Between a robot's last joint and its tool flange, this piece must carry the tool and let strain gauges feel pushes of up to 50 N from any direction; the worst load is 12 Nm at the gauges, or 47 Nm when a brake slips at its lining's highest friction, and 4,000 are made a year. From the joint's end face as zero, it enters a Ø68 mm bore 6.7 mm deep with eight radial M3 screws and a 3 mm pin at 3.5 mm; toward the tool it lies inside a sealed cup of Ø72 from 2 to 7.5 mm and Ø63 beyond, and ends at 27 mm on a Ø30 seat with a Ø12 centring bore, six M4 threads on Ø19.8 and a 3 mm pin at 12 mm radius; round the seat, the cup's floor lies 1 mm deeper. A rubber ring over the radial screws bears on a Ø75 brim at zero. The tool socket's leads come in through a Ø5 hole at 16 mm, in line with the joint's pin. A Ø56 amplifier board on three M2.5 posts on Ø50 must fit inside.

All force has to pass through a few slender places, so the piece is a cup whose floor is cut into a hub, three spokes and a rim. I choose 7075-T6 for its high yield strength. It is turned from bar, then windows and slots are milled.

Each spoke is 5 mm wide and 7 mm high. At 12 Nm one takes 12,000 ÷ (1.5 × 24.1) = 330 N, which gives 330 × 9.1 ÷ 41 = 73 MPa at its root. A slipping brake raises that to about 285 MPa, still well under yield at some 500 MPa.

Each spoke ends in a leaf 1.2 mm thick, which gives along the spoke. Without it, the spokes would lock each other against sideways pushes.

The tool cup's metal touches only the hub. The walls stand 0.3 to 0.5 mm clear, and an O-ring groove seals the gap. The Ø57 bore takes the board.

The model, in FreeCAD:

```python
"""Sensor body. The joint's end face lies at z = -57, and the tool toward -z.
Of the joint sizes LARGE and SMALL, only SMALL's mouth and band shape this piece."""

import math
import FreeCAD as App
import Part
from FreeCAD import Vector

SLIP = 0.02
LEAD_IN = 0.5
EDGE_BREAK = 0.3  # on turned edges that a hand meets
REAM_RUN_OUT = 0.6
PILOT_PLAY = 0.01
CLEAR = {2: 2.2, 2.5: 2.7, 3: 3.4, 4: 4.5, 5: 5.3, 6: 6.6, 8: 8.5}
SUNK_HEAD = {2: (3.8, 4.4, 1.7), 3: (5.5, 6.1, 2.5), 4: (8.4, 9.4, 3.5)}  # ISO 14581: head, countersink, Torx recess


class SMALL:
    mouth = -50
    band = 7


class WRIST_SEAM:
    band = SMALL.band
    sleeve_r = 36.8
    spigot_r = 34
    bore_r = 28.5
    spigot = 6.5
    screw = 3
    screws = 8


CLOCK_PIN = (3, 8)
TOOL_R = 37.5
SENSOR_BRIM = 1.5
SOCKET_Z = -73
CUP_BORE_R = 31.5
CUP_SEAL_R = 36
CUP_STEP = -64.5
SPOKES, SPOKE_Z, SPOKE_W, SENSOR_HUB_R, SENSOR_WINDOW_R, SENSOR_CORNER_R = (0, 120, 240), (-84, -77), 5, 15, 21.5, 1.7
LEAF_AT, LEAF_T, LEAF_LENGTH, LEAF_SLOT = 23.5, 1.2, 15.5, 2.5  # each spoke ends in a leaf, which gives along the spoke
HUB_SCREWS = range(30, 360, 60)
HUB_CIRCLE_R = 9.9
SENSOR_SPIGOT, SENSOR_PIN_R, SENSOR_PIN_IN = (12, 2), 12, 2.7  # they centre and clock the tool flange
SENSOR_GROOVE = (-62.5, -60.5)
SENSOR_GROOVE_R = 34.8
LEAD_HOLE = 5
TOOL_BOARD_SCREWS = (60, 180, 300)
TOOL_BOARD_CIRCLE_R = 25
Z_AXIS = Vector(0, 0, 1)
CUT_BOTTOM = SPOKE_Z[0] - 1  # cuts through the floor run 1 mm past each side
CUT_HEIGHT = SPOKE_Z[1] - SPOKE_Z[0] + 2


def tan(degrees):
    return math.tan(math.radians(degrees))


def polar(r, degrees, z=0):
    return Vector(r * math.cos(math.radians(degrees)), r * math.sin(math.radians(degrees)), z)


def spaced(count):
    return [(k + 0.5) * 360 / count for k in range(count)]


def turned(points):
    """A solid of revolution from (radius, z) points."""
    wire = Part.makePolygon([Vector(r, 0, z) for r, z in points + points[:1]])
    return Part.Face(wire).revolve(Vector(0, 0, 0), Z_AXIS, 360)


def ream(place, d, depth):
    """A blind pin hole going up from place, with the drill's run-out and point."""
    core, deep = d / 2 - 0.1, depth + REAM_RUN_OUT
    hole = turned([(0, 0), (d / 2, 0), (d / 2, depth), (core, depth), (core, deep), (0, deep + core * tan(20))])
    return hole.translated(place)


def countersink(place, d, depth):
    r, sink = CLEAR[d] / 2, SUNK_HEAD[d][1] / 2
    hole = turned([(0, 1), (sink, 1), (sink, 0), (r, r - sink), (r, -depth), (0, -depth)])
    return hole.translated(place)


def radial_hole(r, degrees, z, d, depth):
    """A hole from radius r toward the axis."""
    return Part.makeCylinder(d / 2, depth, polar(r, degrees, z), polar(-1, degrees))


def spigot_holes(seam, shoulder):
    through = seam.sleeve_r - seam.bore_r + 1
    z = shoulder + seam.band / 2
    holes = [radial_hole(seam.sleeve_r, a, z, seam.screw, through) for a in spaced(seam.screws)]
    holes.append(radial_hole(seam.sleeve_r - 0.2, 0, z, CLOCK_PIN[0], through))
    return holes


def sensor_profile():
    w, shoulder, collar, (under, deck) = WRIST_SEAM, SMALL.mouth - SMALL.band, CUP_SEAL_R - 0.3, SPOKE_Z
    top, brim, (g0, g1) = shoulder + w.spigot, shoulder - SENSOR_BRIM, SENSOR_GROOVE
    pilot_r, tip = SENSOR_SPIGOT[0] / 2 - PILOT_PLAY, under - SENSOR_SPIGOT[1]
    return [(pilot_r - 0.3, tip), (pilot_r, tip + 0.3), (pilot_r, under), (CUP_BORE_R - 0.5, under),
            (CUP_BORE_R - 0.5, CUP_STEP + 0.5), (collar, CUP_STEP + 0.5),
            (collar, g0), (SENSOR_GROOVE_R, g0), (SENSOR_GROOVE_R, g1), (collar, g1), (collar, brim),
            (TOOL_R - EDGE_BREAK, brim), (TOOL_R, brim + EDGE_BREAK),
            (TOOL_R, shoulder - EDGE_BREAK), (TOOL_R - EDGE_BREAK, shoulder),
            (w.spigot_r - SLIP, shoulder), (w.spigot_r - SLIP, top - LEAD_IN), (w.spigot_r - LEAD_IN, top),
            (w.bore_r, top), (w.bore_r, deck), (3, deck), (3, tip)]


SENSOR_PIN_SEAT = Vector(-SENSOR_PIN_R, 0, SPOKE_Z[0])
TOOL_BOARD_POSTS = [polar(TOOL_BOARD_CIRCLE_R, a, CUT_BOTTOM) for a in TOOL_BOARD_SCREWS]


def spoke_bars(width):
    bar = Part.makeBox(LEAF_AT, width, CUT_HEIGHT, Vector(0, -width / 2, CUT_BOTTOM))
    return [bar.rotated(Vector(0, 0, 0), Z_AXIS, a) for a in SPOKES]


def sensor_windows():
    base = Vector(0, 0, CUT_BOTTOM)
    disc = Part.makeCylinder(SENSOR_WINDOW_R, CUT_HEIGHT, base)
    hub = Part.makeCylinder(SENSOR_HUB_R, CUT_HEIGHT, base)
    windows = disc.fuse(spoke_bars(LEAF_LENGTH)).cut(spoke_bars(SPOKE_W) + [hub]).removeSplitter()
    return [w.makeFillet(SENSOR_CORNER_R, [e for e in w.Edges if e.BoundBox.ZLength > 1])
            for w in windows.Solids]


def leaf_slots():
    x0, x1 = LEAF_AT + LEAF_T, LEAF_AT + LEAF_T + LEAF_SLOT
    xm, y, end, z = (x0 + x1) / 2, (LEAF_LENGTH - LEAF_SLOT) / 2, LEAF_LENGTH / 2, CUT_BOTTOM
    wire = Part.Wire([
        Part.LineSegment(Vector(x1, -y, z), Vector(x1, y, z)).toShape(),
        Part.Arc(Vector(x1, y, z), Vector(xm, end, z), Vector(x0, y, z)).toShape(),
        Part.LineSegment(Vector(x0, y, z), Vector(x0, -y, z)).toShape(),
        Part.Arc(Vector(x0, -y, z), Vector(xm, -end, z), Vector(x1, -y, z)).toShape(),
    ])
    slot = Part.Face(wire).extrude(Vector(0, 0, CUT_HEIGHT))
    return [slot.rotated(Vector(0, 0, 0), Z_AXIS, a) for a in SPOKES]


part = turned(sensor_profile())
part = part.cut(sensor_windows())
part = part.cut(leaf_slots())
part = part.cut([countersink(polar(HUB_CIRCLE_R, a, SPOKE_Z[1]), 4, SPOKE_Z[1] - SPOKE_Z[0] + 1) for a in HUB_SCREWS])
part = part.cut(ream(SENSOR_PIN_SEAT, CLOCK_PIN[0] + 2 * PILOT_PLAY, SENSOR_PIN_IN + 0.3))
part = part.cut([Part.makeCylinder(2.5 / 2, CUT_HEIGHT, p) for p in TOOL_BOARD_POSTS])
part = part.cut(radial_hole(CUP_BORE_R, 0, SOCKET_Z, LEAD_HOLE, 4))
part = part.cut(spigot_holes(WRIST_SEAM, SMALL.mouth - SMALL.band))

result = part.removeSplitter()
Part.show(result)
```
